Two of these walls, 562 mm apart, are the backbone of a 203 kg tracked slope mower. Positions are (y rearward, z up) from the ground under the middle track wheel.

- Track gearbox: 66 mm nose at (253, 331); four M8 on a 48 mm radius, the first 57.9° above rearward; 26 mm bearing cap, 3 mm proud, at (229, 436).
- 16 mm lift axles: (-327, 302), (150, 302).
- Cross member, M10: (163, 422). Guard, M5: (197, 482).
- Front panel at y -400; its ledge rises 9° from z 380.
- Guard: radius 108 about (288, 462).
- Rear box: y 338 to 510, z 270 to 570.

The track's shelf and gussets weld on outside, over y ±240 and z 156 to 232, and bring in 375 N m of bending, shocks included. Air must reach the engine bay through the wall. Ground clearance: 115 mm or more. 1,000 a year.

Bending from the track decides the plate. I let air in through twelve chevrons, which leave about 69% of the length: 480 × 0.69 = 331 mm. In 6 mm S235 the 375 N m gives 375,000 / (331 × 36 / 6) = 189 MPa, below the 235 yield. In 5 mm it would be 272.

The wall stays flat, so one laser cut makes outline, chevrons and large holes, and the same blank serves left and right. The top edge follows the 9° ledge, then the guard's 108 mm curve, then the box roof. The lower edge lies 130 mm above the ground and rises at both ends.

The gearbox nose gets a 66.5 mm hole, which centres it; the bearing cap gets 34 mm, well clear. The lift axles have 16.4 mm. Cut edges are broken 0.3 mm because hands meet them, and powder coat covers the rest.

The part in FreeCAD (millimetres):

```python
"""Side wall, drawn lying flat: x here is the brief's y (rearward), y is its z (up), and the thickness runs along z."""

import math
import FreeCAD as App
import Part
from FreeCAD import Vector

SIDES = (1, -1)
EDGE_BREAK = 0.3  # on the cut edges of the panels that a hand meets
CLEAR = {3: 3.4, 4: 4.5, 5: 5.5, 6: 6.6, 8: 9, 10: 11}  # clearance holes
WALL = 6
FRONT_Y, REAR_Y = -400, 510
NOSE_Z, TOP_Z, FLOOR_Z, KEEL_Z = 380, 570, 270, 130
CHIN = [(FRONT_Y, 236, 40), (-318, 187, 40), (-268, KEEL_Z, 40)]  # lower front edge of the wall: y, z, radius
HEEL = [(348, KEEL_Z, 50), (348, 200, 10), (290, 200, 20), (290, FLOOR_Z - 8, 20), (REAR_Y, FLOOR_Z - 8, 10)]  # lower rear edge
CORNER_R = 15
CHEVRONS, CHEVRON_TIP, CHEVRON_STEP = 12, (-347, 353), (41.3, 3.3)
CHEVRON_ARM, CHEVRON_GROWTH, CHEVRON_W, CHEVRON_ANGLE = 21, 3.1, 11, 60
SIGHT_HOLE_D, VENT_HOLE, SMALL_HOLE = 34, (315, 440, 40), (336, 544, 6)
LIP_HOLES, LIP_HOLE_D = [(497, 546), (497, 484)], 4  # the rear box's side lips lie behind these
GUARD_R = 108
GUARD_Y = 288
GUARD_ARC = 85
GUARD_Z = TOP_Z - GUARD_R
GUARD_SCREW = (197, 482)
MEMBER_Y = 163
MEMBER_Z = 422
SPROCKET = (253, 331)
MOTOR = (229, 436)
CASE_BOLT_R = 48
NOSE_D = 66
FRONT_SHAFT = (-327, 302)
REAR_SHAFT = (150, FRONT_SHAFT[1])
LIFT_AXLE_HOLE = 16.4


def sin(degrees):
    return math.sin(math.radians(degrees))


def cos(degrees):
    return math.cos(math.radians(degrees))


def polar(radius, degrees, centre=(0, 0)):
    return (centre[0] + radius * cos(degrees), centre[1] + radius * sin(degrees))


def heading(a, b):
    return math.degrees(math.atan2(b[1] - a[1], b[0] - a[0]))


CASE_BOLTS = [polar(CASE_BOLT_R, heading(SPROCKET, MOTOR) + 45 + 90 * k, SPROCKET) for k in range(4)]


def outline(*corners):
    """A polygon; a corner with a third number is rounded to that radius."""
    points = [Vector(c[0], c[1], 0) for c in corners]
    bends = []  # per corner: the point itself, or start, middle and end of its arc
    for i, corner in enumerate(corners):
        p = points[i]
        if len(corner) > 2 and corner[2]:
            r = corner[2]
            a = (points[i - 1] - p).normalize()
            b = (points[(i + 1) % len(points)] - p).normalize()
            half = a.getAngle(b) / 2
            reach = r / math.tan(half)
            middle = p + (a + b).normalize() * (r / math.sin(half) - r)
            bends.append((p + a * reach, middle, p + b * reach))
        else:
            bends.append((p,))
    edges = []
    for i, bend in enumerate(bends):
        edges.append(Part.makeLine(bends[i - 1][-1], bend[0]))
        if len(bend) == 3:
            edges.append(Part.Arc(*bend).toShape())
    return Part.Face(Part.Wire(edges))


def chevron(k):
    tip = (CHEVRON_TIP[0] + k * CHEVRON_STEP[0], CHEVRON_TIP[1] + k * CHEVRON_STEP[1])
    ends = [polar(CHEVRON_ARM + k * CHEVRON_GROWTH, way * CHEVRON_ANGLE, tip) for way in SIDES]
    backs = [polar(CHEVRON_W, way * (CHEVRON_ANGLE - 90), end) for way, end in zip(SIDES, ends)]
    return outline(tip, ends[1], backs[1], (tip[0] + CHEVRON_W / sin(CHEVRON_ANGLE), tip[1]), backs[0], ends[0])


def hole(y, z, d):
    return Part.makeCylinder(d / 2, WALL + 2, Vector(y, z, -1))


def side_wall_blank():
    centre = (GUARD_Y, GUARD_Z)
    knee = polar(GUARD_R, 90 + GUARD_ARC, centre)
    wall = outline((FRONT_Y, NOSE_Z), *CHIN, *HEEL, (REAR_Y, TOP_Z, CORNER_R), (GUARD_Y, TOP_Z), knee).extrude(Vector(0, 0, WALL))

    # the shoulder that follows the guard
    start, end = Vector(*knee, 0), Vector(GUARD_Y, TOP_Z, 0)
    middle = Vector(*polar(GUARD_R, 90 + GUARD_ARC / 2, centre), 0)
    shoulder = Part.Face(Part.Wire([Part.Arc(start, middle, end).toShape(), Part.makeLine(end, start)]))
    wall = wall.fuse(shoulder.extrude(Vector(0, 0, WALL))).removeSplitter()

    cuts = []
    for k in range(CHEVRONS):
        cutter = chevron(k).extrude(Vector(0, 0, WALL + 2))
        cutter.translate(Vector(0, 0, -1))
        cuts.append(cutter)
    for y, z, d in (VENT_HOLE, SMALL_HOLE, (*MOTOR, SIGHT_HOLE_D), (*SPROCKET, NOSE_D + 0.5), (*GUARD_SCREW, CLEAR[5]), (MEMBER_Y, MEMBER_Z, CLEAR[10])):
        cuts.append(hole(y, z, d))
    cuts += [hole(y, z, CLEAR[8]) for y, z in CASE_BOLTS]
    cuts += [hole(y, z, LIFT_AXLE_HOLE) for y, z in (FRONT_SHAFT, REAR_SHAFT)]
    cuts += [hole(y, z, LIP_HOLE_D) for y, z in LIP_HOLES]
    return wall.cut(cuts).removeSplitter().Solids[0]


blank = side_wall_blank()
t = WALL

rims = [edge for edge in blank.Edges if edge.BoundBox.ZLength < 0.01]
result = blank.makeChamfer(EDGE_BREAK, [edge for edge in rims if edge.Length > (math.pi * CLEAR[10] + 1 if len(edge.Vertexes) == 1 else t)])  # not screw holes
Part.show(result)
```
